- Lid of a robot's upper arm that carries the elbow motor and the hood.
- Datum: the elbow axis, y toward the tower, z = 0 on top of the elbow bearing.
- The arm is an open tray, 66 mm wide and round at the elbow. Its rim and six bosses at x = ±29, y = 62, 150 and 215 end at z = 9. The elbow's belt wheel turns below, up to z = 7.9 and 29.6 mm from the axis with its belt.
- The motor stands on top at (0, 200), shaft down, with three M3 threads on a 15 mm radius. It must slide 5 mm toward the elbow to take its belt and 1.5 mm away to tighten it. The belt pulls with 0.5 N m / 6.7 mm = 75 N.
- A 6 mm slip-ring stub with a flat must not turn; its leads and plug come up beside it.
- Hood posts: (±17, 23), (±46.5, 273).
- Arm bolts with 7 mm heads go in from above at x = ±24, y = 250 and 271.
- The motor's cable comes from the tower and is tied down along y at (18, 262).
- The carriage begins at y = 280.5. Yearly: 200.

Everything here lies in one plane, so a flat 2 mm sheet of 5052 aluminium does it, laser-cut and anodised.

The thickness follows from the front hood posts. They stand right above the belt wheel, which turns 1.1 mm under the deck. A button head, 1.65 mm high, would touch it. The posts' M3 screws are therefore countersunk from below, and their heads need 1.86 mm of the 2 mm.

The plate follows the 66 mm tray and widens to 104 mm at the root, because the rear posts stand outside the arm. It ends at y = 280, just short of the carriage.

Three slots give the motor its 6.5 mm of travel, and a wider one lets the shaft move along. Six M3 screws hold the deck to the tray's bosses.

The slip ring's stub sits in a 6.2 mm hole with a flat, which keeps it from turning. A 5 mm slot beside it lets the leads through. Two slots, 2 mm wide and 5 mm long, take the tie of the motor's cable. Four 8.5 mm holes pass the arm's bolts, so the arm can be fitted with its deck on.

CAD program (OpenSCAD, mm):

```openscad
// Arm deck.

$fn = 96;

SLACKEN = 5;
TIGHTEN = 1.5;
DECK_Z = 9;
DECK_T = 2;
ARM_W = 66;
ARM_L = 280;
ELBOW_MOTOR = [0, 200];
CLEARANCE = 3.4;  // for M3 screws
HEAD_D = 6.72;  // sunk M3 head
eps = 0.01;

function around(r, n, start = 0) =
    [for (k = [0 : n - 1]) r * [cos(start + 360 * k / n), sin(start + 360 * k / n)]];

function both_sides(spots) = [for (p = spots, s = [1, -1]) [s * p[0], p[1]]];

FLAT_HOLES = around(15, 3, 90);
ARM_HOLES = both_sides([[24, 250], [24, 271]]);
ARM_BOSSES = both_sides([[29, 62], [29, 150], [29, 215]]);
HOOD_POSTS = both_sides([[17, 23], [46.5, 273]]);
ARM_TIE = [18, 262];

module at(spots) {
    for (p = spots) translate(p) children();
}

// A slot along y; y0 and y1 are the centres of its ends.
module slot(width, y0, y1) {
    hull()
        for (y = [y0, y1]) translate([0, y]) circle(d = width);
}

// The way of something round that slides with a motor.
module motor_slot(width) {
    slot(width, -SLACKEN, TIGHTEN);
}

module link_plan(width, length) {
    circle(d = width, $fn = 180);
    translate([-width / 2, 0]) square([width, length]);
}

// The wide end of the deck, with rounded corners.
module head_plan() {
    x = 52;
    y = ARM_L - 12;
    flare = atan2(x - ARM_W / 2, 23);
    hull() {
        translate([-ARM_W / 2, ARM_L - 35]) square([ARM_W, eps]);
        for (s = [1, -1]) {
            translate([s * (x - 3), y + 3 * tan(flare / 2)]) circle(3);
            translate([s * (x - 4), ARM_L - 4]) circle(4);
        }
    }
}

// The flatted hole that holds the slip ring's stub, with a slot for its leads and their plug;
// the slots in which the motor tensions its belt, and slots for a cable tie.
module deck_holes(motor, tie) {
    difference() {
        circle(3.1);
        translate([0, -3.6]) square([8, 2], center = true);
    }
    slot(5, 2, 14);
    translate(motor) {
        motor_slot(8);
        at(FLAT_HOLES) motor_slot(CLEARANCE);
    }
    translate(tie)
        at([[-3.5, 0], [3.5, 0]]) slot(2, -1.5, 1.5);
}

difference() {
    translate([0, 0, DECK_Z])
        linear_extrude(DECK_T)
            difference() {
                union() {
                    link_plan(ARM_W, ARM_L - 30);
                    head_plan();
                }
                deck_holes(ELBOW_MOTOR, ARM_TIE);
                at(ARM_HOLES) circle(4.25);  // the arm's screws go in through these
                at(ARM_BOSSES) circle(d = CLEARANCE);
                at(HOOD_POSTS) circle(d = CLEARANCE);
            }

    // Hood post screws, sunk from below
    at(HOOD_POSTS)
        translate([0, 0, DECK_Z - eps])
            cylinder(h = HEAD_D / 2 + eps, r1 = HEAD_D / 2 + eps, r2 = 0);
}
```
